A 12-tooth pinion must drive a 24-tooth gear on an axle 30 mm above it, and one intermediate gear has to bridge the distance. It turns on a 2.5 mm hardened pin on the line between the two axes, between bosses 4.7 mm apart. Both neighbours have module 0.5, 20 degree teeth, shifted out by 0.3. The pinion pushes with up to 123 N, in both directions, and the intermediate gear turns at about 40 rpm. It is greased once, for life. The product sells 200,000 a year.

The tooth count follows from the distance: (12 + N) / 4 + (24 + N) / 4 = 30 gives N = 42. The neighbours' teeth are shifted out, so these are shifted in by 0.3 to keep the centres standard.

The gear has one profile from face to face, which suits pressing from steel powder, then sintering and hardening. The pores also hold oil for the bore.

Both meshes push the gear the same way, so the pin carries nearly twice the tooth force, about 235 N. Over 2.5 x 4.4 mm that is 21 MPa, acceptable at 40 rpm. The 4.4 mm thickness fills the room and leaves 0.15 mm of play at each end. The bore is 2.6 mm.

The model, in FreeCAD:

```python
"""Idler."""

import math

import FreeCAD as App
import Part
from FreeCAD import Vector

BODY_H = 173
TYRE_D = 25
MODULE, SHIFT, THINNING = 0.5, 0.3, 0.05  # pinions are shifted out and wheels in
WHEEL_TEETH = 42
IDLER_Y = (6.6, 11)
GEAR_PLAY = 0.1
IDLER_PIN_D = 2.5

Z = Vector(0, 0, 1)


def cos(a):
    return math.cos(math.radians(a))


def tan(a):
    return math.tan(math.radians(a))


def flank_points(teeth, shift):
    """An involute flank of 20 degrees as (radius, half angle), from root to tip."""
    def involute(a):
        return math.tan(a) - a
    pitch = MODULE * teeth / 2
    base, root, tip = pitch * cos(20), pitch - MODULE * (1.25 - shift), pitch + MODULE * (1 + shift)
    half = (math.pi / 2 + 2 * shift * tan(20) - THINNING / MODULE) / teeth + involute(math.radians(20))
    radii = [base + (tip - base) * t for t in (0, 0.15, 0.4, 0.7, 1)]
    # the flank is radial between the root and the base circle
    return [(root, half)] + [(r, half - involute(math.acos(min(base / r, 1)))) for r in radii]


def spline(points):
    curve = Part.BSplineCurve()
    curve.interpolate(points)
    return curve.toShape()


def toothed(side, teeth):
    """A closed outline from one flank, with a tooth on +x."""
    edges = []
    for k in range(teeth):
        up, down, after = (
            [App.Rotation(Z, 360 * n / teeth + way * math.degrees(a)).multVec(Vector(r, 0, 0)) for r, a in side]
            for n, way in ((k, -1), (k, 1), (k + 1, -1))
        )
        edges += [
            Part.makeLine(up[0], up[1]),
            spline(up[1:]),
            Part.makeLine(up[-1], down[-1]),
            spline(down[1:]),
            Part.makeLine(down[1], down[0]),
            Part.makeLine(down[0], after[0]),
        ]
    return Part.Wire(edges)


# the large wheels have a gap on +x
face = Part.Face(toothed(flank_points(WHEEL_TEETH, -SHIFT), WHEEL_TEETH))
face.rotate(Vector(0, 0, 0), Z, 180 / WHEEL_TEETH)
face.translate(Z * IDLER_Y[0])

gear = face.extrude(Z * (IDLER_Y[1] - IDLER_Y[0]))
gear = gear.cut(Part.makeCylinder((IDLER_PIN_D + GEAR_PLAY) / 2, 20))

result = gear
Part.show(result)
```
